Two alumina tubes, 98 mm inside and 110 mm outside, meet end to end in a vacuum switch, and this piece seals the seam and carries a floating shield on the same axis. The shield is a soft copper tube of 90 mm diameter, slid in and then locked by two rolled beads with 30 degree flanks, one above and one below its seat. They stand out 1.1 mm, or 1.5 mm to the sharp corner where the flanks would meet on the middle line of the tube's wall. The piece is fired at 870 °C and again at 800 °C between the tubes and mustn't touch their bores; the plan is 5,000 a year.

This one ring is vacuum wall, spacer and shelf. Oxygen-free copper brazes well and yields as it cools against the ceramic, and a ring with a plunged collar comes from sheet in a press.

The sheet is 1.2 mm thick. Its flat part ends at 110 mm diameter, flush with the ceramics, and lies between their ground ends. Inside them it turns down through a short cone, 30 degrees off the axis, into a collar that ends 9 mm below the middle of the sheet. The cone gives the upper bead a matching seat, and the lower bead closes under the collar's edge.

The collar's bore is 90.1 mm, so the 90 mm tube slides in with room for filler. Its outside is 92.5 mm, which leaves 2.75 mm to the ceramic. Bends of 3.7 mm radius on the middle line are three thicknesses, easy for the plunge.

The part in FreeCAD (millimetres):

```python
"""Centre flange."""

from math import cos, radians, tan

import FreeCAD as App
import Part
from FreeCAD import Vector

BRAZE_GAP = 0.1  # on the diameter, added to the collar's bore
CERAMIC_D = 110
FLANGE_T = 1.2
VAPOUR_D = 90
VAPOUR_T = 1.5
BEAD_H = 1.5  # to the middle line's sharp corner, which the bead's bend rounds off
SEAT_ANGLE, SEAT_DEPTH, SEAT_BEND = 30, 9, 3.7  # collar that carries the vapour shield


def flange_line():
    angle, apart = radians(SEAT_ANGLE), (VAPOUR_T + FLANGE_T) / 2
    knee = (VAPOUR_D - VAPOUR_T) / 2 + BEAD_H + apart / cos(angle)
    collar = (VAPOUR_D + BRAZE_GAP + FLANGE_T) / 2
    return [
        Vector(collar, 0, -SEAT_DEPTH),
        Vector(collar, 0, (collar - knee) / tan(angle)),
        Vector(knee, 0, 0),
        Vector(CERAMIC_D / 2, 0, 0),
    ]


def bent_line(points, radius, offset):
    """Lines and arcs along the points, moved by offset away from the bend centres."""
    normal = Vector(0, 1, 0)
    curves = []
    start = points[0] + (points[1] - points[0]).normalize().cross(normal) * offset
    for before, knee, after in zip(points, points[1:], points[2:]):
        along_in = (knee - before).normalize()
        along_out = (after - knee).normalize()
        out_in, out_out = along_in.cross(normal), along_out.cross(normal)
        setback = radius * tan(along_in.getAngle(along_out) / 2)
        centre = knee - along_in * setback - out_in * radius
        r = radius + offset
        arc_start = centre + out_in * r
        arc_middle = centre + (out_in + out_out).normalize() * r
        arc_end = centre + out_out * r
        curves.append(Part.LineSegment(start, arc_start))
        curves.append(Part.Arc(arc_start, arc_middle, arc_end))
        start = arc_end
    curves.append(Part.LineSegment(start, points[-1] + out_out * offset))
    return curves


middle_line = flange_line()
thickness = FLANGE_T
bend = SEAT_BEND

upper = bent_line(middle_line, bend, thickness / 2)
lower = bent_line(middle_line, bend, -thickness / 2)
collar_end = Part.LineSegment(lower[0].StartPoint, upper[0].StartPoint)
rim = Part.LineSegment(upper[-1].EndPoint, lower[-1].EndPoint)

edges = [curve.toShape() for curve in upper + [rim] + lower[::-1] + [collar_end]]
profile = Part.Face(Part.Wire(edges))
ring = profile.revolve(Vector(0, 0, 0), Vector(0, 0, 1), 360)

result = ring
Part.show(result)
```
